The skins of a right wing panel are 1.3 mm plastic and would buckle under load. Something light must support them behind the spar. The datum is the spar's axis at the panel's inner end. Lengths run outboard, widths aft.

- The spar is a 36 mm tube up to 760 mm, and a 24 mm tube on the same axis beyond. The part is bonded to it and to both skins.
- A servo and its lead need the room up to 62 mm. A rib stands at 913 mm.
- Cables run between 86 and 98 mm behind the spar's axis and must stay free.
- Between the skins there are about 44 mm just behind the spar and 25 mm near the cables. At the outer end it is 38 and 24 mm.
- No patch of skin may be unsupported over more than 55 mm.
- It must hold at 3.5 g.
- 40 a year.

The space tapers in two directions, and the load is a light push from thin skins, so rigid polyurethane foam suits it. It is foamed in a closed mould, which gives both curved faces at once without carving.

The core runs from 68 to 910 mm along the spar, and from 17 to 83 mm behind its axis. Up to 760 mm that is 1 mm into the tube's surface, so the foam is pressed against the spar and the bond has no gap. Beyond, a straight edge would miss the 24 mm tube by 5 mm, and the last 150 mm would not be bonded to the spar. So from 765 mm the front edge slants forward, and from 771 mm it lies 11 mm behind the axis, again 1 mm into the tube. Only about 10 mm past the thick tube's end stay unbonded. At the back 3 mm stay free before the cables.

Thirteen round wells, 50 mm across at 60 mm pitch, go right through. They take out 45% of the plan area, and the skin has to bridge only about 52 mm. At least 6 mm of foam stays between a well and the long edges. Wells and sides have 2° of draft from the middle outward, for the mould.

The model, in FreeCAD:

```python
"""Right flap core. The origin lies at the panel's inner end, 120 mm behind the spar's axis and 4 mm below it; x runs outboard, y aft, z up."""

import FreeCAD as App
import Part
from FreeCAD import Vector
import math

UP = Vector(0, 0, 1)
DOWN = Vector(0, 0, -1)
BOND = 0.15  # bond line
PANEL_LENGTH = 1828
SKIN_WALL = 1.3
SURFACE_CHORD = 62
SURFACE_EDGE = 0.8
SHROUD, SHROUD_HALF = -10, 9.8  # where the fixed skin ends, and its half thickness there
PANEL_ROWS = ((0, -258, -146, 31, 21, SURFACE_CHORD), (PANEL_LENGTH, -170, -108, 19, 13.5, SURFACE_CHORD))
SPAR_Y = -120
SPAR, SPAR_ENDS = 36, (-400, 760)
TIP_SPAR = 24  # goes on where the spar ends
FLAP_CORE = (68, 910)
CORE_WELL = 50
CORE_WELL_PITCH = 60
CORE_LAND = 8
CORE_BACK, CORE_CRUSH, CORE_DRAFT, CORE_R = -37, 1, 2, 4  # the cables pass behind the cores; the spar is pressed into them


def outline(points, radius, inset=0, z=0):
    """A flat wire through the counterclockwise points, its corners rounded, then moved inwards by the inset."""
    corners = [Vector(x, y, z) for x, y in points]
    arcs = []
    for i, corner in enumerate(corners):
        before = (corner - corners[i - 1]).normalize()
        after = (corners[(i + 1) % len(corners)] - corner).normalize()
        n1, n2 = UP.cross(before), UP.cross(after)
        side = 1 if before.cross(after).z > 0 else -1  # -1 at an inside corner
        centre = corner + (n1 + n2) * (side * radius / (1 + n1.dot(n2)))
        reach = -side * (radius - side * inset)
        middle = (n1 + n2).normalize()
        arcs.append((centre + n1 * reach, centre + middle * reach, centre + n2 * reach))
    edges = []
    for i, arc in enumerate(arcs):
        edges.append(Part.Arc(*arc).toShape())
        edges.append(Part.LineSegment(arc[2], arcs[(i + 1) % len(arcs)][0]).toShape())
    return Part.Wire(edges)


def foil(row, half, inset=0):
    """The upper (1) or lower (-1) side of an aerofoil, from the nose to the shroud, as two spans of (y, height)."""
    _, nose, crest, above, below, tail = row
    _, _, usual_crest, usual_above, _, _ = PANEL_ROWS[0]
    high, nose = (above if half > 0 else below) - inset, nose + inset
    wedge = (SURFACE_CHORD - SHROUD) * max(1, (tail - crest) / (SURFACE_CHORD - usual_crest))
    knee = (tail - wedge, SHROUD_HALF * max(1, above / usual_above) - inset)
    slope, run = (knee[1] + inset - SURFACE_EDGE / 2) / wedge, knee[0] - crest
    return [((nose, 0), (nose + 0.03 * high, 0.55 * high - 0.6 * inset), (nose + 0.4 * (crest - nose), high), (crest, high)),
            ((crest, high), (crest + 0.35 * run, high), (knee[0] - 0.25 * run, knee[1] + 0.25 * run * slope), knee)]


def foil_wire(row, inset=0):
    """Both sides; it ends at the shroud."""
    upper = foil(row, 1, inset)
    lower = [[(y, -z) for y, z in reversed(span)] for span in reversed(foil(row, -1, inset))]
    edges = []
    for span in [*upper, (upper[-1][-1], lower[0][0]), *lower]:
        points = [Vector(row[0], y, z) for y, z in span]
        if len(points) == 2:
            edges.append(Part.LineSegment(*points).toShape())
        else:
            curve = Part.BezierCurve()
            curve.setPoles(points)
            edges.append(curve.toShape())
    return Part.Wire(edges)


def wing_core(plan, wells):
    """Rigid foam between the skins: it keeps them from buckling and ties them to the spar."""
    flare = 40 * math.tan(math.radians(CORE_DRAFT))
    upper, lower = [Part.makeLoft([outline(plan, CORE_R), outline(plan, CORE_R, flare, 40 * way.z)], True, True)
                    for way in (UP, DOWN)]
    core = upper.fuse(lower).removeSplitter()
    core = core.common(Part.makeLoft([foil_wire(row, SKIN_WALL + BOND) for row in PANEL_ROWS], True, True))
    for way in (UP, DOWN):
        core = core.cut([Part.makeCone(d / 2, d / 2 + flare, 40, Vector(x, y, 0), way) for x, y, d in wells])
    return core.removeSplitter()


def well_places(start, end):
    return range(start + CORE_WELL // 2 + CORE_LAND, end - CORE_WELL // 2 - CORE_LAND, CORE_WELL_PITCH)


def beside_spar(d, way):
    return SPAR_Y + way * (d / 2 - CORE_CRUSH)


def make_right_flap_core():
    (start, end), step = FLAP_CORE, SPAR_ENDS[1] + 5
    inner, outer = beside_spar(SPAR, 1), beside_spar(TIP_SPAR, 1)
    plan = [(start, inner), (step, inner), (step + inner - outer, outer), (end, outer), (end, CORE_BACK), (start, CORE_BACK)]  # the step slants, which leaves room for its rounded corners
    return wing_core(plan, [(x, (inner + CORE_BACK) / 2, CORE_WELL) for x in well_places(start, end)])


result = make_right_flap_core()
Part.show(result)
```
